Design the hub that carries a 1.5 m mirror shell and turns on a fixed hollow spindle. All heights are from the hub's lower face.

Two sealed bearings, 25 × 37 × 7, sit at 2 to 9 and 25 to 32. Between them, one spacer parts the inner rings and another the outer rings. A circlip above the upper one holds their inner rings; opened for fitting it measures 34.2, and it goes on from above with the hub in place. The outer rings are yours to hold from above. From below, a belt pulley's 37 mm spigot enters 2 mm and presses on them.

The pulley comes up with four M4 screws on a 46 circle, at 45 degrees to the axes, 8 mm into the hub. The shell's foot sits at 41, with a 34.4 pilot 3 deep and three M4 screws on a 46 circle at 0, 180 and 270 degrees, 8 mm deep. These are shoulder screws on wave washers, which let the foot tilt 0.3 degrees; a bearing at the shell's top sets it upright. A fixed collar of 56.5 bore surrounds the hub from 18 to 40. It is screwed down under the deck plate, and lifts off once the shell is away and that plate is raised.

A set screw in the spindle, at height 37, must be reachable with a thin key. Torque 0.9 N m, shell about 2.6 kg, 5 rpm. 600 a year.

The two bearings must share one axis, or they bind and wear. So the hub is turned from 6061 bar and both seats are a single 37 mm bore, cut in one chucking from the lower face.

The bore stops at 32, where a lip holds the upper bearing's outer ring. The lip's bore is 34.5: it lets the opened circlip through at 34.2, and it pilots the foot's 34.4 spigot.

An outside of 55 leaves 0.75 mm to the collar all round. The M4 threads on the 46 circle then have 2.5 mm of metal on each side. They are blind, 12 mm of thread in a 15 mm hole, from both ends. The two patterns lie at different angles and don't meet.

A 3 mm hole through one wall at height 37 admits the key. The collar covers it, so shell and collar come off first. It lies at 90 degrees, the one quarter without a foot screw. The faces are drilled and tapped, and the hub is left bare.

The model, in FreeCAD:

```python
"""Hub."""

import math
import FreeCAD as App
import Part
from FreeCAD import Vector

FOOT_Z = 201
BEARING_OD = 37
BEARING_W = 7
BEARING_GAP = 16
HUB_D, HUB_PCD, HUB_LIP = 55, 46, 34.5  # the lip passes the opened DIN 471 circlip
PULLEY_Z, PULLEY_W, PULLEY_SPIGOT = 148, 11, 3
FLAG_T = 1
FOOT_ANGLES = (0, 180, 270)
KEY_HOLE = 3
LEAD = 0.5  # lead-in chamfer
HUB_Z = PULLEY_Z + PULLEY_W + FLAG_T
BEARING_Z = [PULLEY_Z + PULLEY_W + PULLEY_SPIGOT + k * (BEARING_W + BEARING_GAP) for k in (0, 1)]
CIRCLIP_Z = BEARING_Z[1] + BEARING_W
SOCKET_SCREW_Z = FOOT_Z - 4


def polar(r, angle):
    return r * math.cos(math.radians(angle)), r * math.sin(math.radians(angle))


def circle_of(pcd, count, first=0):
    return [polar(pcd / 2, first + k * 360 / count) for k in range(count)]


def on(z, points, tool):
    return [tool.translated(Vector(x, y, z)) for x, y in points]


def under(z, points, tool):
    return on(z, points, tool.rotated(Vector(0, 0, 0), Vector(1, 0, 0), 180))


def blind(d, thread, drilled):
    """A blind tapped hole going down from z = 0: the thread, then the tap drill and its point."""
    core = {3: 2.5, 4: 3.3, 6: 5}[d] / 2
    point = 0.6 * core
    return Part.makeCylinder(d / 2, thread, Vector(0, 0, -thread)).multiFuse([
        Part.makeCylinder(core, drilled - thread, Vector(0, 0, -drilled)),
        Part.makeCone(0, core, point, Vector(0, 0, -drilled - point)),
    ]).removeSplitter()


HUB_SCREWS = circle_of(HUB_PCD, 4, 45)
FOOT_SCREWS = [polar(HUB_PCD / 2, angle) for angle in FOOT_ANGLES]
HUB_H, HUB_TAP = FOOT_Z - HUB_Z, (12, 15)

lip = CIRCLIP_Z - HUB_Z
hub = Part.makeCylinder(HUB_D / 2, HUB_H)
hub = hub.cut(Part.makeCylinder(HUB_LIP / 2, HUB_H))
hub = hub.cut(Part.makeCylinder(BEARING_OD / 2, lip))
rims = [e for e in hub.Edges if min(abs(e.CenterOfMass.z), abs(e.CenterOfMass.z - HUB_H)) < 0.01]
hub = hub.makeChamfer(LEAD, rims)

tapped = blind(4, *HUB_TAP)
for hole in on(HUB_H, FOOT_SCREWS, tapped) + under(0, HUB_SCREWS, tapped):
    hub = hub.cut(hole)

# a key reaches the set screw in the spindle
hub = hub.cut(Part.makeCylinder(KEY_HOLE / 2, HUB_D / 2 + 1, Vector(0, 0, SOCKET_SCREW_Z - HUB_Z), Vector(0, 1, 0)))

result = hub
Part.show(result)
```
